- Fixed on a helicopter's rotor shaft, it drives two hinged arms that make the upper swashplate turn with the shaft.
- Shaft: 35 mm ground steel, 933 rpm. It has two small drilled seats, 4.1 mm across, at 90° and 270°, which fix height and angle.
- Arms: at 0° and 180°, on pivots 29 mm from the shaft's axis, square to the radius. Each arm has a fork with a 12.2 mm gap, and its ears are rounded at 5.5 mm about the pivot.
- Each pivot runs in a bush 8 mm outside and 10 mm long.
- Torque to pass on: allow 10 N m.
- It slides down the shaft from the top and must come off again for bearing changes.
- 40 a year; open to spray and dust.

A press fit would hold the torque but spoil the ground shaft each time it came off. I bore the collar 35.04 mm for a free slide, and let two M6 dog-point screws enter the shaft's seats. At 10 N m each dog carries 10 / (2 × 0.0175) = 286 N, or 23 MPa in a 4 mm point. The dogs also set the angle, so nobody has to measure it.

The ring is 47 mm outside. That leaves 6 mm of wall, enough for six turns of M6 thread.

Two tongues reach out to 35 mm. They are 12 mm wide, for 0.1 mm of play on each side in the forks, and the whole piece is 12 mm high. At the tongues' roots the blends into the ring are only 1 mm, to keep that play: they end 23.48 mm from the axis, just short of the forks' ears, which reach in to 23.5 mm. Blends of 2.2 mm would run out to 24.4 mm, and the ears would cut 0.07 mm into them. The cross holes of 8 mm take the bushes with 2 mm of metal around them, which is why I choose 7075-T6. It is milled from plate in one piece.

The model, in build123d:

```python
"""Scissor collar."""

import math
from build123d import *

PIVOT_BUSH = (6, 8, 10)
COLLAR_DOGS = (90, 270)
TONGUE = 12
UPPER_PIVOT = (29, 1278)
INNER_D = 35
COLLAR_BORE = INNER_D + 0.04
LEAD_IN = 0.5
HANGING = (Align.CENTER, Align.CENTER, Align.MAX)


def sin(angle):
    return math.sin(math.radians(angle))


def cos(angle):
    return math.cos(math.radians(angle))


def polar(radius, angle, z=0):
    return Vector(radius * cos(angle), radius * sin(angle), z)


def frame(origin, z_dir=(0, 0, 1), x_dir=None):
    return Plane(origin, x_dir=x_dir, z_dir=z_dir).location


def spin(angle, z=0):
    return Location((0, 0, z), (0, 0, angle))


def radial(radius, angle, z=0):
    """Facing outward from the z axis."""
    return frame(polar(radius, angle, z), polar(1, angle), (0, 0, 1))


FLIP = Rot(180, 0, 0)


def holes(d, depth, places):
    """Holes into the part being built, down each place's z."""
    with Locations(*places):
        Cylinder(d / 2, depth, align=HANGING, mode=Mode.SUBTRACT)


def bores(d, depth, places):
    """Holes with a lead-in chamfer."""
    holes(d, depth, places)
    with Locations(*places):
        Cone(d / 2, d / 2 + LEAD_IN, LEAD_IN, align=HANGING, mode=Mode.SUBTRACT)


def star(d, arms, wide, blend=5.5):
    """A disc with straight arms (reach, angle), blended into it."""
    with BuildSketch() as sketch:
        Circle(d / 2)
        for reach, angle, *_ in arms:
            Rectangle(reach, wide, rotation=angle, align=(Align.MIN, Align.CENTER))
        fillet([v for v in sketch.vertices() if abs(math.hypot(v.X, v.Y) - d / 2) < 0.01 and abs(v.Y) > 0.01], blend)
    return sketch.sketch


def pivot_lugs(d, pivot, angles):
    """A disc with tongues for scissor arms, about z = 0."""
    extrude(star(d, [(pivot + 6, a) for a in angles], TONGUE, 1), TONGUE / 2, both=True)  # the blends end short of the forks' ears
    holes(PIVOT_BUSH[1], TONGUE, [spin(a) * frame((pivot, TONGUE / 2, 0), (0, 1, 0)) for a in angles])


with BuildPart() as collar:
    pivot_lugs(47, UPPER_PIVOT[0], (0, 180))
    bores(COLLAR_BORE, TONGUE, [Pos(0, 0, -TONGUE / 2) * FLIP])
    holes(6, 8, [radial(24, a) for a in COLLAR_DOGS])

result = collar.part
```
